A welding robot stands on a welded pedestal. This part joins the pedestal's floor plate to its top plate.

- Heights from the floor: top of the floor plate 20 mm, underside of the top plate 581 mm. Both plates are centred on the vertical axis.
- The top plate is machined flat after welding.
- Four M16 screws come through the top plate at (±150, ±150) mm.
- Eight M12 anchor nuts sit on the floor plate in a square, 215 mm apart, with none in the middle. A socket must reach them from above.
- Load: 310 kg, a steady tilting moment of 1,000 N m from any side, and 3,400 N m at peak.
- Under the steady moment, this part's bending may lower a point 2 m from the axis by 0.1 mm at most.
- Indoor welding shop. 500 a year.

Stiffness decides this part, and the moment can come from any side, so I choose a square closed tube: 260 mm wide with an 8 mm wall, in S235, which welds easily.

Its second moment of area is about 8.4 × 10⁷ mm⁴. The steady moment tilts the top by 1,000,000 × 561 / (210,000 × 8.4 × 10⁷) = 3.2 × 10⁻⁵ rad, or 0.06 mm at 2 m. A 200 mm tube with the same wall would give 0.14 mm and fail. Stress hardly matters: the peak moment makes about 7 MPa, even across the corners.

The tube's faces stand 85 mm from the nearest anchor centres, which leaves room for a socket. Its rounded corners pass the M16 screws by about 25 mm, enough for a weld all round.

The piece is a plain saw cut, 561 mm long. The ends need no milling, since the top plate is faced after welding. It is painted with the finished pedestal.

The part in CadQuery (millimetres):

```python
"""Pedestal column. Its lower end is at z = 0, which lies 20 mm above the floor."""

import cadquery as cq

PEDESTAL_H = 600
PLATE_T = 20
COLUMN_W, COLUMN_WALL, COLUMN_R = 260, 8, 12
TOP_PLATE_T = PLATE_T - 1
COLUMN_L = PEDESTAL_H - PLATE_T - TOP_PLATE_T
width = COLUMN_W
wall = COLUMN_WALL
radius = COLUMN_R
length = COLUMN_L

bore = (
    cq.Workplane("XY")
    .rect(width - 2 * wall, width - 2 * wall)
    .extrude(length)
    .edges("|Z")
    .fillet(radius - wall)
)

result = (
    cq.Workplane("XY")
    .rect(width, width)
    .extrude(length)
    .edges("|Z")
    .fillet(radius)
    .cut(bore)
)
```
